- Carries the hydraulic power pack of a pallet truck on the side of an upright steel wall. The pack must come off sideways as one unit, with no access from behind the wall.
- Datum: midway between the pack's two screws, y rearward, z up.
- Pack: a block 104 wide and 46 high, two M10 threads at y = ±41, z = 0. It weighs about 8 kg, with its centre some 60 from the wall.
- Wall: M8 threads at (-68, 16), (-68, -48) and (68, -48), and 20 mm holes opposite the M10 threads.
- A clip for the traction motor's moving leads needs an M6 thread at (-40.5, 114), above the wall.
- Shocks of 5 g from floor joints; some oil.
- 200 a year.

Sideways removal settles the scheme: the pack is screwed to a plate on the bench, and the plate goes on the wall. The M10 heads sit on the plate's back and sink into the wall's 20 mm holes, so the plate still lies flat. The M8 heads stand 68 from the middle, beyond the block's 52, where a key reaches them from outside.

At 5 g the pack pulls with about 400 N. The wall backs the plate round all five screws, so it hardly bends, and S235 is enough. A thickness of 8 mm gives the clip's M6 thread eight turns without a nut.

The outline is a taut band round the outer screws with a radius of 13, which leaves at least 7.5 mm beside any hole. One corner reaches up to the clip, so this clip needs no bracket of its own. The clip sits on the plate's back, so its screw is undone first, from the front and above the wall; otherwise the pack drags the motor's leads along. It is laser cut in one piece, tapped once and zinc plated against oil and damp.

The part in build123d (millimetres):

```python
"""Pack plate, drawn in the truck's coordinates: the brief's datum lies at y = 140, z = 278, and x runs outward from the wall's face."""

import math
from build123d import *

CUT = Mode.SUBTRACT
CLEAR = {3: 3.4, 4: 4.5, 5: 5.5, 6: 6.6, 8: 9, 10: 11, 12: 13.5}  # clearance holes, ISO 273


def polar(radius, angle, centre=(0, 0)):
    return centre[0] + radius * math.cos(math.radians(angle)), centre[1] + radius * math.sin(math.radians(angle))


def pair(half, middle=0):
    return middle + half, middle - half


RIB_T = 20
FORK_W = 180
FORK_SPAN = 560
FORK_X = (FORK_SPAN - FORK_W) / 2
RIB_OUT = FORK_X + RIB_T / 2
STEER = (0, 175)
LEAD_ANGLE = -27  # the motor stands turned so far, and its leads arch away from the steering servo
PACK_AT = (140, 278)
PACK_SCREWS = pair(41)
PACK_PLATE_T, PACK_PLATE_SCREWS = 8, [(72, 294), (72, 230), (208, 230)]
CLIP_BORE = 19
CLIP_WALL = 2
CLIP_TAB = 11
PACK_CLIP_Z = 392


def lever(*bosses):
    """The taut outline round bosses (x, y, radius), listed anticlockwise; radius 0 is a corner."""
    runs = []
    for (x0, y0, r0), (x1, y1, r1) in zip(bosses, bosses[1:] + bosses[:1]):
        out = math.degrees(math.atan2(y1 - y0, x1 - x0) - math.acos((r0 - r1) / math.hypot(x1 - x0, y1 - y0)))
        runs.append((polar(r0, out, (x0, y0)), polar(r1, out, (x1, y1)), out))
    with BuildSketch() as sketch:
        with BuildLine():
            for (x, y, r), before, after in zip(bosses, runs[-1:] + runs, runs):
                Line(*after[:2])
                if r:
                    ThreePointArc(before[1], polar(r, before[2] + (after[2] - before[2]) % 360 / 2, (x, y)), after[0])
        make_face()
    return sketch.sketch


def holes(diameter, points):
    """Round holes in the open sketch."""
    with Locations(*points):
        Circle(diameter / 2, mode=CUT)


PACK_HOLES = [(PACK_AT[0] + y, PACK_AT[1]) for y in PACK_SCREWS]
CLIP_R, CLIP_REACH = CLIP_BORE / 2 + CLIP_WALL, CLIP_BORE / 2 + CLIP_TAB
PACK_CLIP_REACH = (RIB_OUT - CLIP_R) / math.cos(math.radians(LEAD_ANGLE))  # from the steering axis
PACK_CLIP_SCREW = (round(polar(PACK_CLIP_REACH, LEAD_ANGLE, STEER)[1]) + CLIP_REACH, PACK_CLIP_Z)

with BuildPart() as part:
    with BuildSketch(Plane.YZ):
        add(lever(*((*p, 13) for p in (*PACK_PLATE_SCREWS, PACK_HOLES[0], PACK_CLIP_SCREW))))
        holes(CLEAR[10], PACK_HOLES)
        holes(CLEAR[8], PACK_PLATE_SCREWS)
        holes(6, [PACK_CLIP_SCREW])
    extrude(amount=PACK_PLATE_T)

result = part.part
```
